On a weeding platform, beds slide along beams of 50.8 x 101.6 x 2 mm tube and are clamped where the rows need them. At the outer tip of each beam something must close the tube against mud, and catch a bed whose clamp has been left loose. The bed rests on the beam's top face by flat plates 6.35 mm thick. With its worker it weighs 88 kg, and on a 10° side slope it pushes outward with 150 N; allow five times that for a jolt. Nothing limits the room beyond the tip. Yearly need: 48.

One flat plate can do both jobs if it is taller than the tube. I laser-cut it from 3.04 mm S355, 50.8 wide and 113.6 high, and weld it over the open end. It closes the whole opening and stands 12 above the top face.

The bed's plates are 6.35 thick, so the lip overtops them by 5.6, and a bed that tilts slightly is still caught. A jolt of 750 N at the upper edge of such a plate bends the lip with 4.8 N m. Over a width of 50.8 that is about 61 MPa, so the thin sheet is enough.

The corners have a radius of 5, since hands and clothes pass them when people climb on. There are no holes or folds.

The part in build123d (millimetres):

```python
"""Boom end. Stands above the beam, so that no bed slides off."""

from build123d import *

T_CAP = 3.04
BEAM = (50.8, 101.6, 2.5)


def outline(corners):
    """A face from corners (x, y) or (x, y, radius)."""
    with BuildSketch(mode=Mode.PRIVATE) as face:
        points = [c[:2] for c in corners]
        clockwise = sum(a[0] * b[1] - a[1] * b[0] for a, b in zip(points, points[1:] + points[:1])) < 0
        Polygon(*(points[::-1] if clockwise else points), align=None)
        for x, y, radius in (c for c in corners if len(c) == 3):
            fillet(face.vertices().sort_by_distance((x, y, 0))[0], radius)
    return face.sketch


def symmetric(half):
    return [*half, *((-c[0], *c[1:]) for c in half[::-1])]


thick = T_CAP
corners = symmetric([(BEAM[0] / 2, -BEAM[1] / 2, 5), (BEAM[0] / 2, BEAM[1] / 2 + 12, 5)])
holes = ()
windows = ()

with BuildPart() as piece:
    with BuildSketch():
        add(outline(corners) if isinstance(corners, list) else corners)
        for x, y, diameter in holes:
            with Locations((x, y)):
                Circle(diameter / 2, mode=Mode.SUBTRACT)
        for x, y, wide, high, radius in windows:
            with Locations((x, y)):
                RectangleRounded(wide, high, radius, mode=Mode.SUBTRACT)
    extrude(amount=thick)

result = piece.part
```
